- Job: close the rear of a servo motor over its resolver and plugs, and come off for service.
- Datum: the rear shield's flat joint face at 0, outwards positive, mm.
- The shield is about 73 square there, with stepped corners, sides 49 wide. Its opening is round, 59 across, with bays.
- Four M3 x 8 pan-head screws at (±18.5, ±30.4); the shield's threads are 6.2 deep.
- A soft gasket lies between, 2 thick when free. It must close to 1.5 and no further; its screw holes are 5.6 across.
- Leads inside loop out to 2.
- Conditions: IP65, about 100 °C, knocks in handling.
- Heads must not stand proud.
- Quantity: 20,000 a year.

The cover has no running fits, so it can be used as cast. A380 from a pressure die gives every feature to size, and only tumbling and paint follow.

A collar 1.5 high round each screw meets the shield metal to metal. The gasket therefore stops at a quarter of squeeze, however hard the screw is driven. The outline is 72 across, slightly inside the shield's.

A round lip of 58.4 centres the cover in the 59 opening. It is 3.2 long and enters by 1.7 once the gasket is closed. Inside it the plate is hollowed to a 2.5 wall, which leaves 2 mm over the highest lead. The plate is 5 thick, so the 2.4 high screw heads, seated at 1.8, end 0.8 below the surface. The screws reach 4.7 into the shield. A band 16 wide and 0.7 high crosses the back.

CAD program (CadQuery, mm):

```python
"""Cover. Z = 0 is its own joint face, 1.5 outside the shield's once the gasket is closed; Z points outwards."""

import math
import cadquery as cq

ARM = 24
ROOT_R, EDGE_R = 2, 1
COVER_L = 5
COVER_SCREWS = [(a * 18.5, b * 30.4) for a, b in ((1, 1), (-1, 1), (-1, -1), (1, -1))]
M3_HOLE = 3.4
ROOM_R = 29.5
COVER_GASKET_SEATED = 1.5
GASKET_STOP_D = 5.6
COVER_HALF, COVER_WALL, LIP_H = 36, 2.5, 3.2
COVER_SEAT = 1.8  # of the screws' heads, outwards from the cover's own joint face
STRIPE_W, STRIPE_H = 16, 0.7


def lean(length, angle):
    return length * math.tan(math.radians(angle))


def body_outline(half, arm):
    """The square with stepped corners."""
    inner = cq.selectors.BoxSelector((-arm - 1, -arm - 1, -1), (arm + 1, arm + 1, 1))
    return (
        cq.Sketch()
        .rect(2 * half, 2 * arm)
        .rect(2 * arm, 2 * half)
        .clean()
        .vertices(inner)
        .fillet(ROOT_R)
        .reset()
        .vertices(">X or <X or >Y or <Y")
        .fillet(EDGE_R)
        .reset()
    )


def round_pin(*points):
    """A pin or core from its (radius, z) points."""
    return (
        cq.Workplane("XZ")
        .polyline([(0, points[0][1]), *points, (0, points[-1][1])])
        .close()
        .revolve(360, (0, 0), (0, 1))
    )


cover = cq.Workplane("XY").placeSketch(body_outline(COVER_HALF, ARM)).extrude(COVER_L, taper=2.5)
stripe = (
    cq.Workplane("XY", origin=(0, 0, COVER_L))
    .rect(2 * (COVER_HALF - lean(COVER_L, 2.5)), STRIPE_W)
    .extrude(STRIPE_H, taper=10)
)
cover = cover.union(stripe)

# Lip that centres it in the shield, and its hollow
lip = ROOM_R - 0.3
cover = cover.union(round_pin((lip - 0.7, -LIP_H), (lip - 0.15, 0.6 - LIP_H), (lip, 0)))
cover = cover.cut(
    round_pin(
        (lip - 1.8, -LIP_H),
        (lip - 2.2, COVER_L - COVER_WALL - 0.8),
        (lip - 3, COVER_L - COVER_WALL),
    )
)

# Screw holes, each with a collar that stops the gasket's squeeze at a quarter
collar = round_pin((GASKET_STOP_D / 2 - 0.08, -COVER_GASKET_SEATED), (GASKET_STOP_D / 2, 0))
screw_hole = round_pin(
    (M3_HOLE / 2, -COVER_GASKET_SEATED),
    (M3_HOLE / 2 - 0.05, 0),
    (M3_HOLE / 2 + 0.2, COVER_SEAT),
    (3.1, COVER_SEAT),
    (3.4, COVER_L),
)
for x, y in COVER_SCREWS:
    cover = cover.union(collar.translate((x, y, 0))).cut(screw_hole.translate((x, y, 0)))

result = cover
```
